The power connector of a motor has to stand off the motor's housing, because its crimps and wires need depth to turn in. Design the spacer between them; we build 3,000 motors a year.

Take the housing's flat top as z = 0 and the connector's axis as centre. The flat is 37 mm wide. It has an 18 mm lead hole, lined by a grommet whose lip is 19.8 mm across and 1 mm high, and blind M3 threads 5.7 deep on a 24 mm square.

The connector's flange is 32 mm square with R 2 corners and 3.2 mm holes on the same 24 mm square. Below the flange its barrel, 19.8 mm across, goes down 3 mm and its insert 5 mm. Eight wires leave it, the thickest 2 mm.

The connector stands 15.5 mm high, and the whole may rise 35 mm above the housing. Oil mist must stay out, and the shell is earthed through your part.

Earth has to pass from shell to housing, so the spacer is metal and touches both on bare faces. It is milled from 6061-T6 bar, 32 mm square with R 2 edges like the connector's flange.

At 12 mm high it leaves 7 mm under the insert for the wires, and the connector's top comes to 27.5 mm, inside the 35 allowed. The 20 mm bore clears both the connector's barrel and the grommet's lip, and a 0.5 mm chamfer at the top leads the barrel in.

Each face has a ring groove from 22.4 to 26.6 mm across and 1.15 deep. A 1.5 mm O-ring is squeezed by 23 % there, while the metal faces still meet. The groove lies inside the four 3.4 mm screw holes, so oil that creeps along a screw stays outside the seal.

CAD program (CadQuery, mm):

```python
"""Connector block."""

import cadquery as cq

LEAD_IN = 0.5
GROOVE_DEPTH = 1.15
CONNECTOR_HOLES = 24
BLOCK_W, BLOCK_H, BLOCK_R, BLOCK_BORE = 32, 12, 2, 20
BLOCK_GROOVE = (22.4, 26.6)
M3_HOLE = 3.4


block = (
    cq.Workplane("XY")
    .box(BLOCK_W, BLOCK_W, BLOCK_H, centered=(True, True, False))
    .edges("|Z")
    .fillet(BLOCK_R)
    .faces(">Z")
    .workplane(origin=(0, 0, BLOCK_H))
    .cskHole(BLOCK_BORE, BLOCK_BORE + 2 * LEAD_IN, 90)
    .faces(">Z")
    .workplane(origin=(0, 0, BLOCK_H))
    .rarray(CONNECTOR_HOLES, CONNECTOR_HOLES, 2, 2)
    .hole(M3_HOLE)
)

for z in (0, BLOCK_H - GROOVE_DEPTH):
    groove = (
        cq.Workplane("XY", origin=(0, 0, z))
        .circle(BLOCK_GROOVE[1] / 2)
        .circle(BLOCK_GROOVE[0] / 2)
        .extrude(GROOVE_DEPTH)
    )
    block = block.cut(groove)

result = block
```
